Two belt drives run along the sides of a robot's forearm, one on each flank, and each needs a cover that keeps fingers out. One shape should fit both sides. That makes 2,000 a year.

Each flank is flat. Measured along the forearm, the wrist's bend axis is at x = 690, with a reducer flange of 88 mm round it. The flat begins at x = 440, 113 mm wide, and narrows to 100 mm at the bend axis, round which it ends in a half circle. Motor plates, 94 mm high, lie between x = 468 and 587. Pulleys and belt stand up to 21.5 mm above the flank. There are M4 threads at x = 452, 46 above and below the centre line, and at x = 625, 42 above and below. On one side a valve box hangs 29 mm above the flank. The hall is dry, 5 to 40 °C, and the cover gets knocked now and then.

At 2,000 a year of one shape, injection moulding pays, and PC-ABS takes knocks and comes out in colour. The outline is symmetrical about the centre line, so the same moulding fits left and right.

It is 26 mm high with a 3 mm wall. That leaves 23 inside, 1.5 over the pulleys, and 3 mm to the valve box outside. The outline follows a 50.5 mm radius round the bend axis and widens to the rear, where it clears the motor plates.

Screw heads at full height would meet the valve box, so each sits at the bottom of a well, on a 3 mm floor against the flank. The screw then clamps plastic straight onto metal and does not bend the shell. Holes of 4.8 mm allow for the scatter of a long moulding. The sides have 2° of draft, and the outer edge is rounded by 8 mm.

The model, in FreeCAD:

```python
"""Forearm cover: x along the forearm, y across the flank, z out from it; z = 0 is the flank."""

import FreeCAD as App
import Part
from FreeCAD import Vector
from math import acos, atan2, cos, hypot, pi, radians, sin, tan

FOREARM = 690  # x of the wrist's bend axis


def contour(circles, grow=0):
    """The arcs (start, middle, end) of the line that runs anticlockwise round circles (u, v, r)."""
    normals = []
    for (u0, v0, r0), (u1, v1, r1) in zip(circles, circles[1:] + circles[:1]):
        normals.append(atan2(v1 - v0, u1 - u0) - acos((r0 - r1) / hypot(u1 - u0, v1 - v0)))
    arcs = []
    for k, (u, v, r) in enumerate(circles):
        first = normals[k - 1]
        sweep = (normals[k] - first) % (2 * pi)
        arcs.append([(u + (r + grow) * cos(first + sweep * f), v + (r + grow) * sin(first + sweep * f)) for f in (0, 0.5, 1)])
    return arcs


def outline(circles, grow=0, z=0):
    arcs = [[Vector(u, v, z) for u, v in arc] for arc in contour(circles, grow)]
    edges = []
    for (start, middle, end), following in zip(arcs, arcs[1:] + arcs[:1]):
        edges.append(Part.Arc(start, middle, end).toShape())
        edges.append(Part.LineSegment(end, following[0]).toShape())
    return Part.Wire(edges)


def rod(at, d, length, end_d):
    """A cone that stands on at."""
    return Part.makeCone(d / 2, end_d / 2, length, Vector(*at))


COVER_WALL = 3
COVER_DRAFT = 2
COVER_EDGE = 8
COVER_SINK = 8.5
COVER_BOSS = 15
COVER_HOLE = 4.8  # ISO 273 coarse, for the scatter of a long moulding
SIDE_COVER, SIDE_COVER_HEIGHT = ((454, -44, 12), (FOREARM, 0, 50.5), (454, 44, 12)), 26
SIDE_COVER_BOLTS = [(452, -46), (452, 46), (625, -42), (625, 42)]


def drafted(circles, grow, height, edge):
    """A block with drafted sides and a rounded top edge."""
    top = outline(circles, grow - height * tan(radians(COVER_DRAFT)), height)
    body = Part.makeLoft([outline(circles, grow), top], True, True)
    return body.makeFillet(edge, [e for e in body.Edges if e.CenterOfMass.z > height - 0.01])


def cover_outside(circles, height):
    return drafted(circles, 0, height, COVER_EDGE)


def cover_room(circles, height, screws):
    room = drafted(circles, -COVER_WALL, height - COVER_WALL, COVER_EDGE - COVER_WALL)
    for u, v in screws:
        room = room.cut(rod((u, v, 0), COVER_BOSS, height, COVER_BOSS + height / 15))
    return room


def cover_pins(height, screws):
    """Screw holes and their wells."""
    pins = []
    for u, v in screws:
        pins.append(rod((u, v, 0), COVER_HOLE, COVER_WALL, COVER_HOLE + 0.1))
        pins.append(rod((u, v, COVER_WALL), COVER_SINK, height, COVER_SINK + height / 25))
    return pins


def cover(circles, height, screws):
    shell = cover_outside(circles, height).cut(cover_room(circles, height, screws))
    for pin in cover_pins(height, screws):
        shell = shell.cut(pin)
    return shell.removeSplitter()


FOREARM_COVER = (SIDE_COVER, SIDE_COVER_HEIGHT, SIDE_COVER_BOLTS)

result = cover(*FOREARM_COVER)
Part.show(result)
```
